An animal's hind leg ends in a metal shank with a small rubber foot, and we need the soft, three-toed boot that makes it look like a paw, 80 a year. Along the shank from the knee axis, the foot's centre is at 213 mm: a ball of 22 mm radius, cut flat 7 mm in front of its centre and screwed on from the sole after the boot. The shank is 15.8 mm thick; its rear edge is 6 mm behind its line, and its front edge falls from 16 mm at 150 mm to 7 mm at its end, 222 mm down. A 1.2 mm skin comes down to 150 mm and laps 10 mm over the boot, whose toes must keep 10 mm off the ground during a stride.

Only the rubber foot may touch the ground, so the boot's sole rises towards the toes and a 45 mm wide opening lets the foot through with 0.5 mm to spare all round.

No fastener is needed. The hollow is 0.2 mm tighter than the shank on every side, so the foam grips it, and the foot, screwed on last, keeps the boot from sliding off.

At the top a 10 mm neck stands back by the skin's 1.2 mm, which makes the joint flush. The boot widens from 66 mm at the ankle to about 80 mm, and two grooves up to 5 mm deep, 13 mm either side of the middle, divide three toes.

Self-skinning foam, coloured in the mould, is soft for children's feet and keeps its colour when scuffed. The shape is symmetrical, so one split mould makes left and right.

CAD program (CadQuery, mm):

```python
"""Hind sleeve."""

import math
import cadquery as cq

SHANK = 213
FOOT_R = 22
HIDE_T = 1.2
ANKLE = 150
ANKLE_LAP = 10
# the soles rise, so that the toes stay 10 clear of the ground through a stride
SHANK_SLEEVE = [(60, 38, -32, 46), (115, 34, -26, 44), (ANKLE, 33, -22, 44), (175, 35, -20, 46), (198, 39, -17, 52), (219, 40, -6, 56), (233, 31, 12, 54), (241, 14, 28, 46), (243, 2, 35, 39)]
SHANK_FOLDS = [(-2.5, 5, [(42, -40), (54, 0), (74, 42)]), (-2, 5, [(126, -26), (122, 15), (130, 50)]), (-2.5, 5, [(178, -18), (172, 18), (176, 55)])]
TOE_GAPS, TOE_FROM = (-13, 13), 205
BOOT_GRIP = 0.2  # the boot is stretched over the shank by this, all round
SHANK_T = 15.8
SHANK_END = SHANK + 9
SHANK_TOP = [(0, 11.5), (105, 18), (SHANK_END, 7)]
FOOT_TOP = 7
FOOT_SEAT = -6


def spline(rows, measure):
    """A smooth curve through rows of numbers: the distances of the rows along it, and a function of that distance."""
    steps = [measure(a, b) for a, b in zip(rows, rows[1:])]
    run = [0]
    for h in steps:
        run.append(run[-1] + h)
    rates = [[(v - u) / h for u, v in zip(a, b)] for a, b, h in zip(rows, rows[1:], steps)]
    slopes = [rates[0], *([(p * k + q * h) / (h + k) for p, q in zip(a, b)] for a, b, h, k in zip(rates, rates[1:], steps, steps[1:])), rates[-1]]

    def at(s):
        k = min(max(sum(r <= s for r in run) - 1, 0), len(steps) - 1)
        t, h = (s - run[k]) / steps[k], steps[k]
        return [(1 + 2 * t) * (1 - t) ** 2 * a + t * (1 - t) ** 2 * h * p + t * t * (3 - 2 * t) * b + t * t * (t - 1) * h * q
                for a, b, p, q in zip(rows[k], rows[k + 1], slopes[k], slopes[k + 1])]
    return run, at


def resampled(rows, count):
    """So many points on the curve through the rows, as many between each two of them."""
    run, at = spline(rows, lambda a, b: 1)
    return [at(run[-1] * k / (count - 1)) for k in range(count)]


def half_ring(x, half, z0, z1, count=24):
    """The left half of a section, from top to bottom in even steps."""
    mid = (z0 + z1) / 2
    fine = [(x, half * math.sin(t), mid + (z1 - mid) * math.cos(t)) for t in (k * math.pi / 120 for k in range(121))]
    run, at = spline(fine, math.dist)
    return [at(run[-1] * k / count) for k in range(count + 1)]


def rings_of(rows, step, count, first=0):
    run, at = spline(rows, lambda a, b: math.hypot(b[0] - a[0], max(abs(v - u) for u, v in zip(a[1:4], b[1:4]))))
    many = round((run[-1] - run[first]) / step)
    return [half_ring(*at(run[first] + (run[-1] - run[first]) * k / many), count=count) for k in range(many + 1)]


def bell(distance, width):
    return math.exp(-(distance / width) ** 2)


def fold_height(folds, x, z):
    height = 0
    for high, width, line in folds:
        if min(p[0] for p in line) - 3 * width < x < max(p[0] for p in line) + 3 * width:
            near = math.inf
            for (ax, az), (bx, bz) in zip(line, line[1:]):
                t = min(max(((x - ax) * (bx - ax) + (z - az) * (bz - az)) / ((bx - ax) ** 2 + (bz - az) ** 2), 0), 1)
                near = min(near, math.hypot(x - ax - t * (bx - ax), z - az - t * (bz - az)))
            height += high * bell(near, width)
    return height


def raised(rings, height):
    """Moves each point outward by height(point, rings from the nearer end). The end rings stay in their planes."""
    last, moved = len(rings) - 1, []
    for i, ring in enumerate(rings):
        row = [mirrored(ring[1]), *ring, mirrored(ring[-2])]
        onward = lambda k: rings[i + 1][k] - rings[i - 1][k] if 0 < i < last else cq.Vector(0, 1, 0).cross(ring[0] - ring[-1])
        moved.append([p + onward(k).cross(row[k + 2] - row[k]).normalized() * height(p, min(i, last - i)) for k, p in enumerate(ring)])
    return moved


def mirrored(p):
    return cq.Vector(p.x, -p.y, p.z)


def folded(rings, folds, relief):
    """The half rings with folds and relief raised on them."""
    folds = [(high, width, resampled(line, 3 * len(line) - 2)) for high, width, line in folds]
    return raised([[cq.Vector(*p) for p in ring] for ring in rings], lambda p, i: min(i, 2) / 2 * (fold_height(folds, p.x, p.z) + relief(p.x, p.y, p.z)))


def sculpted(rings, folds, relief):
    """A solid lofted through folded half rings and their mirror images."""
    wires = []
    for half in folded(rings, folds, relief):
        points = [*half[::-1], *map(mirrored, half[1:-1])]
        points = points[-2:] + points[:-2]  # the loft's seam lies clear of the parting plane
        edge = cq.Edge.makeSpline(points, periodic=True, parameters=list(range(len(points) + 1)))
        wires.append(cq.Wire.assembleEdges([edge]))
    return cq.Workplane(obj=cq.Solid.makeLoft(wires))


def toe_relief(x, y, z):
    return -5 * min(1, max(0, (x - TOE_FROM) / 20), max(0.2, (TOE_FROM + 42 - x) / 12)) * min(1, max(0, z / 15)) * sum(bell(y - gap, 4.5) for gap in TOE_GAPS)


def row_at(rows, x):
    return [row[0] for row in rows].index(x)


def shank_form():
    """The boot, with the neck over which the stocking laps."""
    first = row_at(SHANK_SLEEVE, ANKLE)
    _, half, z0, z1 = SHANK_SLEEVE[first]
    neck = (
        cq.Workplane("YZ", origin=(ANKLE, 0, (z0 + z1) / 2))
        .ellipse(half - HIDE_T, (z1 - z0) / 2 - HIDE_T)
        .extrude(-ANKLE_LAP)
    )
    return sculpted(rings_of(SHANK_SLEEVE, 5, 28, first), SHANK_FOLDS, toe_relief).union(neck)


def shank_room():
    """The boot grips the shank, and the foot keeps it on."""
    start, middle, end = [(x, z - BOOT_GRIP) for x, z in SHANK_TOP]
    return (
        cq.Workplane("XZ")
        .moveTo(*start)
        .threePointArc(middle, end)
        .lineTo(SHANK_END, FOOT_SEAT + BOOT_GRIP)
        .lineTo(0, FOOT_SEAT + BOOT_GRIP)
        .close()
        .extrude(SHANK_T / 2 - BOOT_GRIP, both=True)
    )


def foot_room():
    return cq.Workplane("XY", origin=(SHANK, 0, -100)).circle(FOOT_R + 0.5).extrude(100 + FOOT_TOP + 0.5)


result = shank_form().cut(foot_room()).cut(shank_room())
```
